A pool cleaning robot sucks dirt through a slot in its flat underside, 200 mm long across the direction of travel, and this piece closes most of the gap to the pool floor behind the slot. The underside is 11 mm above the pool floor and 3 mm thick; two 4.1 mm holes through it, 120 mm apart and centred on the slot's length, lie on a line 7.4 mm from the slot's edge, with free room above them. The robot is pushed by less than 3 N, so a 2 mm liner fold across the full width may cost no more than 1 N, in either direction, in chlorinated water; we need 100,000 pieces a year.

One TPE moulding does both jobs: a thicker back to hold it and a thin blade to yield. The back is 192 mm long, 6 mm wide and 2 mm thick. Two 4 mm studs with 5.4 mm barbs are pulled through the holes, so no screws are needed. The barb alone would leave nothing to pull: when it meets the hole, its tip is still 1.9 mm below the upper face. Each stud therefore has a tail 3 mm thick and 15 mm long, of which 13 mm then stands out of the hole to grip. It is pulled through wet with soapy water and then cut off above the barb.

The blade is 0.8 mm thick and ends 10 mm below the underside, 1 mm clear of the floor. A 2 mm fold therefore has to bend it. Eleven slits, 1.2 mm wide, split it into twelve fingers that bend one by one over a local bump. Over a full-width fold the blade bends from the back, 8 mm above its tip, and each finger deflects about 3.5 mm. With a soft grade of 4 MPa that takes 3 × 4 × 0.63 × 3.5 / 8³ = 0.052 N, and about a quarter more because the bend is so large: 0.065 N, or 0.8 N for all twelve before friction. That is close to the limit, so it has to be tested. The blade stands upright, so it yields equally both ways.

The part in CadQuery (millimetres):

```python
"""Rubber lip."""

import cadquery as cq

TRAY_WALL = 3
TRAY_Z = 11
INLET_Y = 100
LIP_POST_Y = 60
LIP_POST_D = 4
TAIL_D, TAIL_L = 3, 15  # pulls the stud through its hole


def stud(d):
    """A soft stud that goes through the robot's underside. Its tail is cut off once the barb is through."""
    r, z = d / 2, TRAY_WALL + 0.05
    profile = [
        (0, -0.5),
        (r, -0.5),
        (r, z),
        (r + 0.7, z),
        (r + 0.7, z + 0.5),
        (TAIL_D / 2, z + 3),
        (TAIL_D / 2, z + 3 + TAIL_L),
        (0, z + 3 + TAIL_L),
    ]
    return cq.Workplane("XZ").polyline(profile).close().revolve(360, (0, 0, 0), (0, 1, 0))


half, reach, slit, back, blade_t = INLET_Y - 4, TRAY_Z - 1, 16, 2, 0.8

lip = (
    cq.Workplane("YZ")
    .center(0, -back / 2)
    .rect(2 * half, back)
    .extrude(3, taper=0.6)
)
lip = lip.union(lip.mirror("YZ"))

blade = (
    cq.Workplane("XY", origin=(0, 0, -reach))
    .rect(blade_t, 2 * half - 1)
    .extrude(reach - 1)
)
slits = (
    cq.Workplane("XY", origin=(0, 0, -reach - 1))
    .rarray(1, slit, 1, 2 * half // slit - 1)
    .rect(4, 1.2)
    .extrude(reach - back)
)
lip = lip.union(blade).cut(slits)

for y in (LIP_POST_Y, -LIP_POST_Y):
    lip = lip.union(stud(LIP_POST_D).translate((0, y, 0)))

result = lip
```
